- One lengthwise half of the handle of a folding work light; a matching half closes on it at the seam. 100,000 a year.
- Datum: the seam plane and the handle's axis, heights from the bench.
- A foot seats at height 12, with a 2.2 mm hole 13.8 from the seam.
- It shares a cell of 18.6 × 69 mm, standing on the axis from height 14.8.
- The light head pivots 11 in front of the axis at height 168.5. Its knuckle is 9 wide on this side. Its 7 mm trunnion, with a 7 × 1 mm O-ring at the root, reaches from 5 to 10.7 off the seam.
- A spring-loaded pawl, 5.6 × 9.6 mm, points at the pivot from 40° below horizontal, behind it.
- A belt clip turns on a 2 mm pin, 18.8 behind the axis at height 143. Its 7 mm spring presses on the handle 17 behind the axis at height 152.9.
- A front panel, 2.5 mm thick, fills the front from height 105 to 156.5 and reaches 8.3 from the seam, its back 12.3 in front of the axis. A 1 mm flange along its back reaches 9.5 from the seam, from height 121 to 154. The panel carries a circuit board, whose back is 4.4 in front of the axis.
- The lamp's wires run up through a 4 mm silicone sleeve on the seam, 10 in front of the axis at height 158.7.
- The foot's catch has two jaws, which stand in the grip's front up to height 19.4, 3.1 deep and reaching 2.9 from the seam. A stud on the shut head snaps between them at height 17.6 to 20 and spreads each by 0.8.
- Loads: 457 N radially on the trunnion; half of 432 N where the open head stops, 7.3 behind the axis at height 166.
- Held in the hand; mass matters.

The shell has to be light and comfortable, yet carry a hinge. I mould it in ABS with a 2.2 mm wall, pulled square to the seam, so bearing, ribs and bosses all lie along the pull. Only the foot screw's pilot runs across it and takes a slide.

The bearing is blind, so no pivot end shows. Behind the O-ring's 8.6 mm seat, which squeezes the ring 20%, 4.1 mm of land carries the trunnion: 457 / (7 × 4.1) = 16 MPa. The open head lands on a 1.8 mm floor with a web beneath it, close to where the heel presses.

Six grooves on each slanted face give grip but leave 1.1 mm of wall, so two 1.3 mm ribs run lengthwise behind them. Cross ribs cradle the cell. Two walls guide the pawl, and a third keeps it from falling out before the head is in.

A lip 1 mm thick and 1.2 mm high laps into the other half. Two bosses with 1.6 mm pilots take its screws.

CAD program (FreeCAD, mm):

```python
"""Near shell."""

import FreeCAD as App
import Part
from FreeCAD import Vector
from math import cos, hypot, radians, sin, sqrt, tan

DRAFT = 1
RIB_DRAFT = 0.6
WALL = 2.2
RIB = 1
PLAY = 0.1
PILOT_D = 1.6
BOSS_D = 4.4
GATE_ROOM = 0.7  # pockets in the shells take the gate vestiges of pawl and panel
SEAT_Z, FLARE_Z, FLARE = 12, 23.5, 1.2
GRIP, GRIP_FLAT, FRONT, BARREL, HEAD = 16.5, 5, -14.5, 16.3, 17.2
TURNED = [(21, 5), (21, 87.5), (14.5, 95.3), (13.5, 113), (13.5, 119.5), (BARREL, 124), (BARREL, 152), (HEAD, 160), (HEAD, 182)]
BLENDS = {2: 3, 3: 60, 6: 20, 7: -20}  # corner of TURNED: radius, negative where the corner stands out
CROWN, CROWN_FLAT, CROWN_SLOPE = [(22, 166), (0.5, 176.7), (-13.3, 176.7), (-19, 171.8)], 8, 13
# The side view is a grip and a head that overlap
GRIP_SIDE = [(-GRIP, 0.5), (GRIP + 2 * FLARE, 0.5), (GRIP, FLARE_Z), (GRIP, 102), (FRONT + 2, 102), (-GRIP, 98)]
HEAD_SIDE = [(FRONT, 95), (11, 95), (22, 105), *CROWN, (-19, 165), (FRONT, 157)]
EAR_ROUNDS = {6: -3, 7: -8, 8: 3}  # corner of HEAD_SIDE: radius, negative where the corner stands out
ROOM = [(WALL - GRIP, 0.5), (GRIP + 2 * FLARE - WALL, 0.5), (GRIP - WALL, FLARE_Z), (GRIP - WALL, 100), (20, 105), (20, 164.5),
        (4, 172.5), (FRONT + WALL, 172.5), (FRONT + WALL, 100), (WALL - GRIP, 98)]
CHEEK = [(-21, -11.4), (-4, -13.8)]
CHEEK_FACETS = [((FRONT, -12.3, 117), (0.36, -0.87, -0.32)), ((FRONT, 0, 101), (-1, -0.1, -1))]  # point, normal
RAMP, RAMP_HALF = [(9, 88), (17.5, 88), (12.5, 114), (9, 114)], 4.5
GROOVES, GROOVE_Z, GROOVE_PITCH, GROOVE_R, GROOVE_DEPTH = 6, 35.5, 9, 1.6, 1.1
RECESS_FLOORS, RECESS_Z, RECESS_PITCH, RECESS_HIGH, RECESS_FROM, RECESS_TO = (15.6, 15.6, 16.2), 133.6, 12.4, 4.8, 43, 145
LIP = 1
LIP_HIGH = 1.2
LIP_FROM = 25
FOOT_SCREW_Y, FOOT_PILOT = 13.8, 8.6
CELL_LONG = 69
PAD_FITTED = 2.8
CELL_Z = SEAT_Z + PAD_FITTED
CRADLE_D, CELL_RIBS, BOARD_RIBS, PANEL_LUGS, WEB = 19.2, (31, 68), (121, 138.5), (124, 151), 1.3
SPINE_X, SPINE_TO = 11, 91  # two ribs along the cell stiffen the grooved grip
PIVOT_X = -11
PIVOT_Z = 168.5
HUB_R = 7.5
SLOT_HALF = 9.3
SLOT_BACK = 10.5
HEEL = 2.5
TRUNNION_D = 7
HUB_HALF = 5
BEARING_R = 5.4
END_PLAY = 0.2
EAR_FROM = 158
BEARING_FLOOR = 11
RING_CORD, RING_SEAT_D, RING_ROOM = 1, 8.6, 1.6  # O-rings 7 x 1, greased, squeezed 20%: with the pawl about 0.2 N m
SLEEVE_D = 4
SLEEVE_GRIP = 0.3
SLEEVE_X, SHELF_Z, SHELF_THICK = -10, 158.7, 1.5
DETENT_ANGLE = 40
NOSE_R = 1.5
PAWL = (5.6, 9.6)
PAWL_SHOULDER = 10.5
GUIDE_FROM = 9.1
DETENT_SCREW = 25.2
SPRING_AT = 11.6
SPRING_FITTED = 10
SPRING_SEAT = SPRING_AT + SPRING_FITTED
JAW_DEEP = 3.1
STUD_Z = 17.6
STUD_HIGH = 2.4
CATCH_HALF = 4
CATCH_TOP, JAW_STOP, JAW_STOP_Z = STUD_Z + STUD_HIGH + 0.8, JAW_DEEP + 0.4, 14
PANEL_FACE, PANEL_THICK, FLANGE_THICK = -14.8, 2.5, 1
PANEL = [(0, 105), (3.5, 105.3), (8.3, 116), (8.3, 156.2), (0, 156.5)]
PANEL_BACK, FLANGE, PANEL_GATE_Z = PANEL_FACE + PANEL_THICK, (-9.5, 9.5, 121, 154), 130.5
BOARD_X = -4.4
CLIP_X = 20.7
BLOCK_Z = 146.5
BLOCK_THICK = 3.4
BLOCK_LEAN = 6
CLIP_PIN = (18.8, 143)
CLIP_PIN_D = 2
EYE_R = 3
EYE_HALF = 4.2
CLIP_SPRING_UP = 5.6
CLIP_SPRING_D = 7
CLIP_SPRING_FITTED = 7.7
SPIGOT_D = 4.8
SEAM, LEVEL = App.Placement(Vector(), App.Rotation(Vector(1, 0, 0), 90)), App.Placement()


def grown(points, by):
    """A polygon with its sides moved out and its corners kept sharp."""
    before, after = points[-1:] + points[:-1], points[1:] + points[:1]
    if sum(x * y1 - x1 * y for (x, y), (x1, y1) in zip(points, after)) < 0:
        by = -by
    corners = []
    for (x0, y0), (x, y), (x1, y1) in zip(before, points, after):
        a, b = hypot(x - x0, y - y0), hypot(x1 - x, y1 - y)
        ux, uy, vx, vy = (x - x0) / a, (y - y0) / a, (x1 - x) / b, (y1 - y) / b
        reach = by / (1 + ux * vx + uy * vy)
        corners.append((x + reach * (uy + vy), y - reach * (ux + vx)))
    return corners


def closed(corners):
    """A closed wire through the corners."""
    return Part.makePolygon([*corners, corners[0]])


def prism(points, depth, angle=DRAFT, plane=SEAM, grow=0, start=0):
    """A drafted polygon, by default from the seam toward the near side; a positive angle leans its sides in."""
    base = [plane.multVec(Vector(x, y, start)) for x, y in grown(points, grow)]
    top = [plane.multVec(Vector(x, y, start + depth)) for x, y in grown(points, grow - depth * tan(radians(angle)))]
    sides = [[base[i - 1], base[i], top[i], top[i - 1]] for i in range(len(base))]
    return Part.Solid(Part.Shell([Part.Face(closed(corners)) for corners in (base, top, *sides)]))


def rounded(points, rounds, inset=0, depth=0):
    """The wire of a polygon along the seam with some of its corners rounded; an inset changes their radii."""
    corners = [Vector(x, -depth, z) for x, z in points]
    bends = []
    for i, corner in enumerate(corners):
        if i not in rounds:
            bends.append((corner,))
            continue
        radius = abs(rounds[i] + inset)
        back = (corners[i - 1] - corner).normalize()
        ahead = (corners[(i + 1) % len(corners)] - corner).normalize()
        half = back.getAngle(ahead) / 2
        middle = (back + ahead).normalize() * (radius / sin(half) - radius)
        reach = radius / tan(half)
        bends.append((corner + back * reach, corner + middle, corner + ahead * reach))
    edges = []
    for before, bend in zip(bends[-1:] + bends[:-1], bends):
        edges.append(Part.LineSegment(before[-1], bend[0]).toShape())
        if len(bend) == 3:
            edges.append(Part.Arc(*bend).toShape())
    return Part.Wire(edges)


def post(at, d, start, end, angle=RIB_DRAFT, plane=SEAM):
    """A boss or hole of diameter d at start; a positive angle widens it toward end."""
    origin, high = plane.multVec(Vector(*at, start)), end - start
    normal = plane.Rotation.multVec(Vector(0, 0, 1))
    if angle:
        return Part.makeCone(d / 2, d / 2 + high * tan(radians(angle)), high, origin, normal)
    return Part.makeCylinder(d / 2, high, origin, normal)


def rib(points, start=0):
    """What a rib takes out of a shell's room, from start to the wall."""
    return prism(points, 18 - start, -RIB_DRAFT, start=start)


def beyond(plane, offset=0):
    """All that lies beyond a plane."""
    box = Part.makeBox(400, 400, 200)
    box.Placement = plane.multiply(App.Placement(Vector(-200, -200, offset), App.Rotation()))
    return box


def rectangle(x0, x1, y0, y1):
    return [(x0, y0), (x1, y0), (x1, y1), (x0, y1)]


def about_y(half):
    return half + [(-x, y) for x, y in half[::-1] if x]


def about_x(half):
    return half + [(x, -y) for x, y in half[::-1] if y]


def forward(x):
    """The plane at x that looks toward the front."""
    return App.Placement(Vector(x, 0, 0), App.Rotation(Vector(0, -1, 0), Vector(0, 0, 1), Vector(-1, 0, 0), "ZXY"))


def on_detent(along, across=0):
    c, s = cos(radians(DETENT_ANGLE)), sin(radians(DETENT_ANGLE))
    return PIVOT_X + along * c + across * s, PIVOT_Z - along * s + across * c


def on_guide(*sides):
    return [on_detent(along, across) for along, across in rectangle(*sides)]


PIVOT = (PIVOT_X, PIVOT_Z)
lean_c, lean_s = cos(radians(BLOCK_LEAN)), sin(radians(BLOCK_LEAN))
COVER = App.Placement(Vector(CLIP_X + BLOCK_THICK, 0, BLOCK_Z),
                      App.Rotation(Vector(0, 1, 0), Vector(lean_s, 0, lean_c), Vector(lean_c, 0, -lean_s), "ZXY"))
SHELL_SCREWS = [(2, 103), on_detent(DETENT_SCREW)]  # the foot ties the shells' lower ends


def handle_form(inset=0):
    """Half of the handle as a solid: its outside, or with an inset the room in it."""
    cheek = prism([*CHEEK, (-4, 6), (-21, 6)], 86, 0, LEVEL, grow=-inset, start=96)
    for point, normal in CHEEK_FACETS:
        facet = App.Placement(Vector(*point), App.Rotation(Vector(0, 0, 1), Vector(*normal)))
        cheek = cheek.cut(beyond(facet, -inset))

    turned = grown([(-5, 5), *TURNED, (-5, 182)], -inset)[1:-1]
    profile = rounded([*turned, (0, 182 - inset), (0, 5 + inset)], BLENDS, inset)
    form = Part.Face(profile).revolve(Vector(), Vector(0, 0, 1), 360)

    # Eight-sided grip, flared toward the foot
    sections = []
    for z, grow in ((2 * SEAT_Z - FLARE_Z, 2 * FLARE), (FLARE_Z, 0), (100, 0), (110, 6), (183, 6)):
        half, point = GRIP + grow - inset, GRIP + GRIP_FLAT + (grow - inset) * sqrt(2)
        corners = about_y([(point - half, -half), (point, 0), (point - half, half)])
        sections.append(closed([Vector(x, y, z) for x, y in corners]))
    form = form.common(Part.makeLoft(sections, True, True))

    if not inset:  # three finger recesses
        for k, floor in enumerate(RECESS_FLOORS):
            z = RECESS_Z + k * RECESS_PITCH
            profile = about_x([(0, RECESS_HIGH / 2), (2, RECESS_HIGH / 2 + 1.1)])
            recess = Part.Face(closed([Vector(floor + x, 0, z + y) for x, y in profile]))
            recess = recess.revolve(Vector(), Vector(0, 0, 1), RECESS_TO - RECESS_FROM)
            form = form.cut(recess.rotated(Vector(), Vector(0, 0, 1), -RECESS_TO))

    form = form.fuse(cheek).fuse(prism([(x - inset, z) for x, z in RAMP], RAMP_HALF - inset))
    if inset:
        side = prism(ROOM, 19, grow=WALL - inset)
    else:
        lean = 19 * tan(radians(DRAFT))
        head = Part.makeLoft([rounded(HEAD_SIDE, EAR_ROUNDS),
                              rounded(grown(HEAD_SIDE, -lean), EAR_ROUNDS, lean, 19)], True, True)
        side = prism(GRIP_SIDE, 19).fuse(head)
    crown = prism([*CROWN, (-35, 158), (-35, -10), (35, -10), (35, 159.5)], 19, CROWN_SLOPE,
                  grow=CROWN_FLAT * tan(radians(CROWN_SLOPE)) - inset)
    return form.common(side).common(crown)


def seam_block(form):
    """The form's section on the seam, as high as the lip."""
    section = Part.Compound([face for face in form.Faces if face.BoundBox.YMin > -0.001])
    return section.extrude(Vector(0, LIP_HIGH, 0))


# All that is hollow in a shell: room, hinge slot and panel opening, less ribs and bosses
hollow = handle_form(WALL)
room = hollow.fuse(
    prism([(SLOT_BACK, 165), (SLOT_BACK, 185), (-25, 185), (-25, 158), (FRONT, 158), (FRONT, 165)], SLOT_HALF)
).fuse(post(PIVOT, 2 * HUB_R + 0.9, 0, SLOT_HALF, -DRAFT))
for front, start in ((PIVOT_X + HUB_R + PLAY, 0), (PIVOT_X, SLOT_HALF)):  # slot floor, the open stop, and its tie to the ear
    room = room.cut(rib(rectangle(front, 20, PIVOT_Z - HEEL - 1.8, PIVOT_Z - HEEL), start))
(waist_x, waist_z), (stop_x, stop_z) = SHELL_SCREWS
room = room.cut(rib(rectangle(stop_x - WEB / 2, stop_x + WEB / 2, stop_z, PIVOT_Z - HEEL - 1)))  # web under the stop
room = room.cut(rib(rectangle(-20, CHEEK[1][0] - 1, EAR_FROM, 180), SLOT_HALF))  # solid ear

# The pawl's guide: two side walls, the spring's seat, a floor, and a front wall that keeps the pawl until the head is in
way, deep = PAWL[0] / 2 + PLAY, PAWL[1] / 2 + PLAY
for side in (-1, 1):
    room = room.cut(rib(on_guide(GUIDE_FROM, SPRING_SEAT + WEB, *sorted((side * way, side * (way + 1.2))))))
room = (
    room.cut(rib(on_guide(SPRING_SEAT, SPRING_SEAT + WEB, -way - 1, way + 1)))
    .cut(rib(on_guide(GUIDE_FROM, PAWL_SHOULDER - PLAY, -way - 1, way + 1)))
    .cut(rib(on_guide(GUIDE_FROM + 0.5, SPRING_SEAT + 0.5, -0.6, 0.6), deep))
    .fuse(prism(on_guide(HUB_R, PAWL_SHOULDER + 1.4, -NOSE_R - 0.3, NOSE_R + 0.3), deep + GATE_ROOM, RIB_DRAFT))  # the nose and its gate
)

# A shelf shuts the hinge off from the board
room = room.cut(
    rib([(FRONT + 1, SHELF_Z - SHELF_THICK / 2), (-4, SHELF_Z - SHELF_THICK / 2), (-5.8, SHELF_Z + SHELF_THICK / 2),
         (FRONT + 1, SHELF_Z + SHELF_THICK / 2)])
).fuse(post((SLEEVE_X, 0), SLEEVE_D - SLEEVE_GRIP, SHELF_Z - 1, SHELF_Z + 1, 0, LEVEL))

# Window for the catch; its back wall stops a jaw that the stud meets off centre
room = room.cut(rib(rectangle(-GRIP - 1, JAW_STOP - GRIP + WEB, JAW_STOP_Z, CATCH_TOP + WEB)))
room = room.fuse(prism(rectangle(-GRIP - 1, JAW_STOP - GRIP, 5, CATCH_TOP), CATCH_HALF))
for z in CELL_RIBS:
    room = room.cut(rib(rectangle(-20, 20, z, z + RIB), 4))
for x in (-SPINE_X, SPINE_X):
    room = room.cut(rib(rectangle(x - WEB / 2, x + WEB / 2, LIP_FROM, SPINE_TO), 0.5))
room = room.fuse(post((0, 0), CRADLE_D, CELL_Z, CELL_Z + CELL_LONG, 0, LEVEL)).common(beyond(SEAM))
cell_stop = CELL_Z + CELL_LONG + 0.05
room = room.cut(rib(rectangle(-20, 20, cell_stop, cell_stop + WEB), 6))
room = room.cut(rib(rectangle(waist_x - WEB / 2, waist_x + WEB / 2, cell_stop + 1, waist_z), 6.5))
for z in BOARD_RIBS:
    room = room.cut(rib(rectangle(BOARD_X + 2 * PLAY, 3, z - RIB / 2, z + RIB / 2), 6.5))
room = (
    room.cut(rib(rectangle(-BOSS_D / 2, BOSS_D / 2, 5, SEAT_Z + FOOT_PILOT + 1.2), FOOT_SCREW_Y - BOSS_D / 2))
    .cut(post(PIVOT, 2 * BEARING_R, HUB_HALF + END_PLAY, 17))
    .cut(post(PIVOT, 2 * BEARING_R, SLOT_HALF - 0.7, SLOT_HALF + 0.3, 40))
)
for at in SHELL_SCREWS:
    room = room.cut(post(at, BOSS_D, 0, 18))
room = (
    room.fuse(prism(about_y(PANEL), 4, 0, forward(PANEL_BACK + 0.5), grow=PLAY))
    .fuse(prism(rectangle(*FLANGE), FLANGE_THICK + 0.5 + PLAY, 0, forward(PANEL_BACK + 0.5), grow=PLAY))
    .fuse(prism(rectangle(PANEL_BACK - FLANGE_THICK - PLAY, PANEL_BACK + 0.5, PANEL_GATE_Z - 2.5, PANEL_GATE_Z + 2.5),
                FLANGE[1] + PLAY + GATE_ROOM, 0))  # the panel's gate
)
for z in PANEL_LUGS:
    room = room.cut(rib(rectangle(PANEL_BACK + PLAY, PANEL_BACK + PLAY + WEB, z - 1.5, z + 1.5), FLANGE[1] - 1.5))

shell = handle_form().common(beyond(LEVEL, SEAT_Z)).cut(room)

for turn in (-45, -135):  # grip grooves
    for k in range(GROOVES):
        at = ((GRIP + GRIP_FLAT) / sqrt(2) + GROOVE_R - GROOVE_DEPTH, GROOVE_Z + k * GROOVE_PITCH)
        groove = post(at, 2 * GROOVE_R, -13, 13, 0)
        shell = shell.cut(groove.rotated(Vector(), Vector(0, 0, 1), turn))

# Bearing, and the friction ring's seat with its lead-in
shell = (
    shell.cut(post(PIVOT, TRUNNION_D + 0.3, HUB_HALF, BEARING_FLOOR, -RIB_DRAFT))
    .cut(post(PIVOT, RING_SEAT_D, HUB_HALF, HUB_HALF + RING_ROOM, 0))
    .cut(post(PIVOT, TRUNNION_D + 2 * RING_CORD, HUB_HALF + END_PLAY, HUB_HALF + 1, -35))
    .cut(post((0, -FOOT_SCREW_Y), PILOT_D, SEAT_Z, SEAT_Z + FOOT_PILOT, -RIB_DRAFT, LEVEL))
)

# The clip's eye, and the seat and spigot of its spring
pin_x, pin_z = CLIP_PIN
outlines = []
for y, inset in ((0, 0), (-EYE_HALF, EYE_HALF * tan(radians(DRAFT)))):
    root, radius = BARREL - 1 + inset, EYE_R - inset
    corners = [Vector(pin_x, y, pin_z + radius), Vector(root, y, pin_z + radius),
               Vector(root, y, pin_z - radius), Vector(pin_x, y, pin_z - radius)]
    bow = Part.Arc(corners[-1], Vector(pin_x + radius, y, pin_z), corners[0]).toShape()
    outlines.append(Part.Wire([*Part.makePolygon(corners).Edges, bow]))
eye = Part.makeLoft(outlines, True, True)
shell = shell.fuse(eye).cut(post(CLIP_PIN, CLIP_PIN_D + 0.2, 0, EYE_HALF, 0))
spring_seat = (
    post((0, CLIP_SPRING_UP), CLIP_SPRING_D, -CLIP_SPRING_FITTED - 1.2, -CLIP_SPRING_FITTED, 0, COVER)
    .fuse(post((0, CLIP_SPRING_UP), SPIGOT_D, -CLIP_SPRING_FITTED, 1.5 - CLIP_SPRING_FITTED, -10, COVER))
    .common(beyond(SEAM))
)
shell = shell.fuse(spring_seat)

# The lip, as far as it runs along the seam
lip_run = prism([(-20, LIP_FROM), (20, LIP_FROM), (20, 162), (0, 162), (0, 97), (-20, 97)], 3 * LIP_HIGH, 0, start=-2 * LIP_HIGH)
lip = seam_block(handle_form(WALL - LIP)).cut(seam_block(hollow)).common(lip_run)
shell = shell.fuse(lip)
for at in SHELL_SCREWS:
    shell = shell.cut(post(at, PILOT_D, 0, 11, -RIB_DRAFT))

result = shell.removeSplitter()
Part.show(result)
```
